Each rear caster of an indoor robot needs something solid between it and the base plate, and a floor sensor has to sit beside it.

- Caster: 50 mm square plate with its top 69 mm above the floor; four M5 clearance holes on a 38 mm square.
- Base plate: underside 107 mm above the floor, 5 mm thick, with the same hole pattern directly above.
- Sensor: 36 x 16 x 13 mm, two M3 screws 14 mm apart along its beam. It lies against a side face, centred 91 mm above the floor, with the beam 25° below level. The right and left casters need it on opposite sides.
- Load: up to 190 N upward, 25 mm off the swivel's axis.
- One design for both casters; 100 a year.

The gap to fill is 107 - 69 = 38 mm and the caster's plate is 50 mm square, so a 38 mm length sawn from 50 mm square aluminium bar is nearly the finished part. The plate bears right out to its edges. The offset load tips it with 190 x 0.025 = 4.8 N m, only 125 N across screws 38 mm apart.

Both ends have four M5 threads, 13 mm deep. The core holes go 16 mm deep, which leaves 6 mm between opposite ones, so caster and base plate are screwed on independently.

Two opposite side faces each have the sensor's two M3 threads, set on the 25° slope. This costs two extra holes, and one block then serves right and left. A 25 mm bore runs through the middle.

The part in build123d (millimetres):

```python
"""Caster spacer. The floor is z = 0. Either flank takes the drop sensor, so one block serves both rear casters."""

import math
from build123d import *

DOWN = (Align.CENTER, Align.CENTER, Align.MAX)
SIDES = (-1, 1)
TAP_DRILL, TAP_RUN = {3: 2.5, 4: 3.3, 5: 4.2, 6: 5}, 3  # core holes, and how far they run past a blind thread
HEM_Z = 112
PLATE_T = 5
CASTER_H = 69
CASTER_PLATE = 50
CASTER_HOLES = 38
CASTER_BORE = 25
DROP_Z = 91
DROP_DIP = 25
DROP_SCREWS = 14
DROP_TAP = 9
FRONT_DROP_Z = 93
FRONT_DROP_DIP = 18
SENSOR_BLOCK = (28, 12, 22)
PLATE_Z = HEM_Z - PLATE_T


def polar(r, degrees):
    return r * math.cos(math.radians(degrees)), r * math.sin(math.radians(degrees))


def ring(r, count, first=0):
    """Evenly spaced places on a circle."""
    return [polar(r, first + 360 * k / count) for k in range(count)]


def corners(across, along=None):
    """The four corners of a hole pattern about the origin."""
    return [(i * across / 2, j * (along or across) / 2) for i in (-1, 1) for j in (-1, 1)]


def drop_seat(side, front=False):
    """On a flank of the spacer: z points out of it, x along the sensor's beam. The front option serves another part and is not used here."""
    width, z, dip = (SENSOR_BLOCK[1], FRONT_DROP_Z, FRONT_DROP_DIP) if front else (CASTER_PLATE, DROP_Z, DROP_DIP)
    ahead, down = polar(1, dip)
    return Plane((0, side * width / 2, z), x_dir=(ahead, 0, -down), z_dir=(0, side, 0)).location


FLIP = Rot(180, 0, 0)
BLOCK_TAP = 13
SPACER_ENDS = [Pos(x, y, z) * turn for x, y in corners(CASTER_HOLES) for z, turn in ((PLATE_Z, Location()), (CASTER_H, FLIP))]
SPACER_FLANKS = [drop_seat(side) * Pos(*at) for side in SIDES for at in ring(DROP_SCREWS / 2, 2)]

with BuildPart() as spacer:
    with BuildSketch(Plane.XY.offset(CASTER_H)):
        Rectangle(CASTER_PLATE, CASTER_PLATE)
        Circle(CASTER_BORE / 2, mode=Mode.SUBTRACT)
    extrude(amount=PLATE_Z - CASTER_H)
    for size, depth, places in ((5, BLOCK_TAP, SPACER_ENDS), (3, DROP_TAP, SPACER_FLANKS)):
        with Locations(*places):
            Cylinder(size / 2, depth, align=DOWN, mode=Mode.SUBTRACT)
            Cylinder(TAP_DRILL[size] / 2, depth + TAP_RUN, align=DOWN, mode=Mode.SUBTRACT)

result = spacer.part
```
